One of a van's white front light lines lies 1,405 to 1,425 mm above the road on each side, and this is its lens, which covers an LED strip up to 4 mm thick that runs across the nose and ends 930 mm out, before the corner. In plan, from the doorway's middle and the van's centreline, the body's outline at the bar's lower edge runs from 3,308 mm forward and 557 mm out, round a corner near 2,970 and 1,006 mm, and back along the side to 2,513 mm, where an 8 mm deep metal strip ends 3 mm before it; the nose leans back about 37° and the side is nearly upright. The bar is bonded to painted aluminium, sees sun, stones and brushes, and 400 are needed a year.

Acrylic carries the light and stands up to the sun, and a 20 mm sheet has the height of the light line. Laser-cutting the plan outline from it makes the whole bar, corner included, in one piece without a mould.

The back follows the body's outline at the bar's lower edge. As the nose leans back about 37° while the bar's back is upright, a wedge opens behind it, 20 × tan 37° = 15 mm deep at the top. The LED strip is potted there, so the bar needs no groove.

The front is the same outline moved 14 mm forward and 9 mm outward. The side tapers in toward the nose, so the forward move adds about 0.5 mm there: the bar stands about 9.5 mm out, close to the 8 mm metal strip that it continues.

Its top and bottom are flat and parallel, so the bar for the other side is this one turned over.

The part in CadQuery (millimetres):

```python
"""Front light d, as it lies on the left side. x runs forward from the doorway's middle, y left from the van's centreline. Heights are above the road, but the finished bar is laid with its lower edge on z = 0."""

import math
import cadquery as cq

HALF_W, PLAN_R = 1085, 65000  # half width at the hip; the sides are one long arc in plan
HIP_Z, HIP_R, BELT_Z, SHOULDER_R = 900, 12000, 1500, 4500  # the side's section: two arcs
NOSE_TIP, NOSE_LEAN = (4130, 190), 26
ROOF_ARCS = [(20000, 2), (4700, 15.3), (1710, 34.4), (4230, 11.5), (42600, 5.8)]  # centre line, nose to tail: radius, turn
CROWNS = [(26, 1420), (50, 1680), (82, 2280)]  # radius across the body, by the slope of the centre line
SKIN_Z = 400
BOND = 0.1
SEAM = 3
EDGE_R = 20
STRIP_W = [(SKIN_Z, 480), (1190, 546), (1600, 560)]  # half width of the gold centre strip, by height
ARCH_Y = 1065
ARCH_FOOT = 1652
ARCH_LEAN = 21.3
ARCH_DRAFT = 35
ROWS, ROW_H = [1196 + 73 * k for k in range(5)], 20  # strips and light bars
FRONT_STRIP_L = 1250
FAR = 5000


def sin(a):
    return math.sin(math.radians(a))


def cos(a):
    return math.cos(math.radians(a))


def tan(a):
    return math.tan(math.radians(a))


def polar(centre, r, a):
    return centre[0] + r * cos(a), centre[1] + r * sin(a)


def flank(z, x=0):
    """Half width of the body at height z and station x."""
    if z <= BELT_Z:
        y = HALF_W - HIP_R + math.sqrt(HIP_R**2 - (z - HIP_Z) ** 2)
    else:
        knee = math.asin((BELT_Z - HIP_Z) / HIP_R)
        cy, cz = polar((HALF_W - HIP_R, HIP_Z), HIP_R - SHOULDER_R, math.degrees(knee))
        y = cy + math.sqrt(SHOULDER_R**2 - (z - cz) ** 2)
    return HALF_W - PLAN_R + math.sqrt((y + PLAN_R - HALF_W) ** 2 - x * x)


def spine(s):
    """The roof's centre line, s along it from the skirt's tip: x, z, slope of its normal, radius across."""
    at, a = NOSE_TIP, NOSE_LEAN
    for k, (r, turn) in enumerate(ROOF_ARCS):
        step = math.degrees(s / r) if k == len(ROOF_ARCS) - 1 else min(math.degrees(s / r), turn)
        at, a, s = polar(polar(at, -r, a), r, a + step), a + step, s - r * math.radians(step)
        if abs(s) < 1e-6:
            break
    (a0, r0), (a1, r1) = CROWNS[:2] if a < CROWNS[1][0] else CROWNS[1:]
    return *at, a, 1 / (1 / r0 + (1 / r1 - 1 / r0) * min(max((a - a0) / (a1 - a0), 0), 1))


def roof(s, inset=0):
    """x and z of the roof and nose on the centre line, s along it."""
    x, z, a, _ = spine(s)
    return polar((x, z), -inset, a)


def arch(z, y=ARCH_Y):
    """Half width of the door arch on its straight legs, at the depth y."""
    return ARCH_FOOT - (z - SKIN_Z) * tan(ARCH_LEAN) - (ARCH_Y - y) * tan(ARCH_DRAFT) / cos(ARCH_LEAN)


def crown_section(x, z, a, crown, half=1120, depth=900):
    """The arc across roof, nose or tail, closed toward the inside."""
    drop = crown - math.sqrt(crown**2 - half**2)
    plane = cq.Plane(origin=(x, 0, z), xDir=(0, 1, 0), normal=(sin(a), 0, -cos(a)))
    return (
        cq.Workplane(plane)
        .moveTo(-half, -drop)
        .threePointArc((0, 0), (half, -drop))
        .lineTo(half, -depth)
        .lineTo(-half, -depth)
        .close()
        .val()
    )


def side_body(inner=-1300):
    """All that lies inside the left side."""
    centre = HALF_W - PLAN_R
    return (
        cq.Workplane("YZ")
        .moveTo(flank(0), 0)
        .threePointArc((flank(HIP_Z), HIP_Z), (flank(BELT_Z), BELT_Z))
        .threePointArc((flank(2000), 2000), (flank(2600), 2600))
        .lineTo(inner, 2600)
        .lineTo(inner, 0)
        .close()
        .revolve(8, (centre, 0), (centre, 1))
        .rotate((0, centre, 0), (0, centre, 1), -4)
    )


def roof_body():
    """All that lies under nose and roof."""
    stations = range(-300, 9000, 250)
    skin = cq.Solid.makeLoft([crown_section(*spine(s)) for s in stations])
    core = [roof(s, 780) for s in stations[1:-1:2]]
    inside = (
        cq.Workplane("XZ")
        .workplane(offset=-1110)
        .polyline([*core, (-3500, core[-1][1]), (-3500, -500), (core[0][0], -500)])
        .close()
        .extrude(2 * 1110)
    )
    return cq.Workplane(obj=skin).union(inside)


def is_crease(edge):
    run = edge.endPoint() - edge.startPoint()
    return edge.positionAt(0.5).y > 800 and abs(run.x) > 20 and abs(run.z) > 20


def hull():
    """The body from just right of the middle to its left side, with the rounded crease, open to the rear."""
    return (
        roof_body()
        .intersect(side_body())
        .intersect(cq.Workplane(origin=(-3400, -40, 100)).box(8000, 1300, 2600, centered=False))
        .edges()
        .filter(is_crease)
        .fillet(EDGE_R)
    )


def level(body, z):
    """The body's plan at the height z, laid on z = 0."""
    above = cq.Workplane().box(2 * FAR, 2 * FAR, FAR, centered=(True, True, False))
    return body.translate((0, 0, -z)).intersect(above).faces("<Z").val()


def blade(plan, stand, keep, thick):
    """A flat bar that follows a plan and stands off it. keep: the rear right corner of what is left of it."""
    plate = cq.Workplane(obj=cq.Solid.extrudeLinear(plan, cq.Vector(0, 0, thick)))
    return (
        plate.translate((*stand, 0))
        .cut(plate.translate((BOND, BOND, 0)))
        .intersect(cq.Workplane(origin=(*keep, 0)).box(FAR, FAR, thick, centered=False))
    )


def strip_edge(z):
    """Half width of the centre strip at the light bars, with the gap beside it."""
    (z0, y0), (z1, y1) = STRIP_W[1:]
    return y0 + (y1 - y0) * (z - z0) / (z1 - z0) + SEAM


def strip_start(z):
    return arch(z, flank(z, arch(z))) + 6


row = 3

z = ROWS[row]

result = blade(level(hull(), z - ROW_H / 2), (14, 9), (strip_start(z) + FRONT_STRIP_L + SEAM, strip_edge(z)), ROW_H)
```
